- Backs the cloth on the chest of a powered lifting vest, where a battery case of about 0.9 kg is screwed on.
- Datum: the middle of the case, x across the chest, y up.
- Four 2.9 mm thread-forming screws come from the wearer's side at x = ±58, y = 27 and y = -12. Their heads are 5.5 mm across and bear on this part.
- In front lies 3 mm of padded cloth, then the case, 150 wide and 138 high. The part must not show beyond the case.
- Behind it a 5 mm foam pad is sewn on, and then comes the wearer's chest.
- The case's weight hangs about 25 mm in front of the cloth and, as the battery lies low in the case, about 18 mm below the middle. It tips the case forward while the wearer stands, and pulls it off the chest as the wearer stoops.
- Indoor use, against a shirt. Two a year.

Without a backing, four small heads would pull into soft cloth. A flat plate spreads their load and keeps the case from nodding.

I cut it by laser from 1.5 mm polypropylene. The sheet is light, gives a little with the chest, and a needle goes through it when the pad is sewn on.

The plate is 136 × 72 mm, so it stays hidden behind the 150 × 138 mm case. It reaches 10 mm past the screws at the sides and below. Above them it reaches 23 mm, against the tipping while the wearer stands: 0.9 × 9.81 × 25 / 39 = 6 N on the upper pair. With the trunk level the lower pair is pulled harder, by 0.9 × 9.81 × (27 + 18) / 39 = 10 N. That is 5 N a screw, and 10 mm of plate round it is enough: over a 20 mm circle it presses the cloth with only 0.016 N/mm².

The corners have a 10 mm radius, so none digs into the wearer. The holes are 3.4 mm: the screws pass freely, bite only in the case, and draw the cloth tight between the two.

The part in CadQuery (millimetres):

```python
"""Front stiffener."""

import cadquery as cq

CLEAR = {2: 2.4, 2.2: 2.6, 2.9: 3.4, 3: 3.4, 4: 4.5, 5: 5.5, 6: 6.6}  # clearance holes by screw
STIFFENER = 1.5
CASE_SCREWS = [(x, y) for x in (-58, 58) for y in (27, -12)]


def front_layer(hole, thickness):
    return (
        cq.Workplane("XY")
        .center(0, 14)
        .rect(136, 72)
        .extrude(thickness)
        .edges("|Z")
        .fillet(10)
        .cut(cq.Workplane("XY").pushPoints(CASE_SCREWS).circle(hole / 2).extrude(thickness))
    )


stiffener = front_layer(CLEAR[2.9], STIFFENER)

result = stiffener
```
